- Job: the fixed end of a cable hose on a moving X-ray arm. Leads pass through it into the arm.
- Datum: the hose's axis, and the face of the mounting plate.
- Plate: a 44 mm hole and three M4 threads on a 74 mm circle, 120 degrees apart.
- Hose: its rubber cuff has a 44.6 mm bore and is 56 mm outside. It grips from 10 to 45 mm off the plate, under a 12 mm wide hose clip.
- Six leads of 4 to 7 mm pass, spread up to 17 mm from the axis.
- The plate's edge is 44 mm from the axis on one side.
- The hose drags as the arm moves; allow a 100 N pull.
- The screws must be reachable before the hose goes on.
- Make 50 a year.

The hose needs a round neck and the plate needs a flange, so one piece turned from 6061 bar does both, with no weld to distort.

The neck is 45 mm across, 0.4 mm larger than the cuff, so the rubber stretches on before the clip tightens. It ends at 45 mm, where the cuff's grip ends. The bore is 38 mm, which passes the spread leads and leaves a 3.5 mm wall. Even with the 100 N pull sideways at the tip, the bending is only 100 x 0.04 = 4 N·m at the flange.

The flange is 84 mm across and 5 mm thick, 2 mm inside the plate's near edge. Cap screws 4 mm high then end 9 mm off the plate, just below the cuff. Both ends of the bore have 1 mm chamfers, since the leads rub there whenever the arm moves.

CAD program (OpenSCAD, mm):

```openscad
// Hose socket.

$fn = 180;

clearance = 4.5;  // M4
socket_bore = 38;
socket_d = 45;
socket_l = 45;
flange_d = 84;
flange_t = 5;
screw_ring_r = 37;
screw_angles = [90, 210, 330];
bore_chamfer = 1;
flange_chamfer = 0.5;
socket_chamfer = 1.5;
eps = 0.01;

// Half the section of the socket and its flange, to revolve about z.
module section() {
    bore_r = socket_bore / 2;
    socket_r = socket_d / 2;
    flange_r = flange_d / 2;

    polygon([
        [bore_r, bore_chamfer],
        [bore_r + bore_chamfer, 0],
        [flange_r - flange_chamfer, 0],
        [flange_r, flange_chamfer],
        [flange_r, flange_t - flange_chamfer],
        [flange_r - flange_chamfer, flange_t],
        [socket_r, flange_t],
        [socket_r, socket_l - socket_chamfer],
        [socket_r - socket_chamfer, socket_l],
        [bore_r + bore_chamfer, socket_l],
        [bore_r, socket_l - bore_chamfer]
    ]);
}

module socket_screws() {
    for (a = screw_angles)
        rotate([0, 0, a])
            translate([screw_ring_r, 0, -eps])
                cylinder(d = clearance, h = flange_t + 2 * eps);
}

difference() {
    rotate_extrude() section();
    socket_screws();
}
```
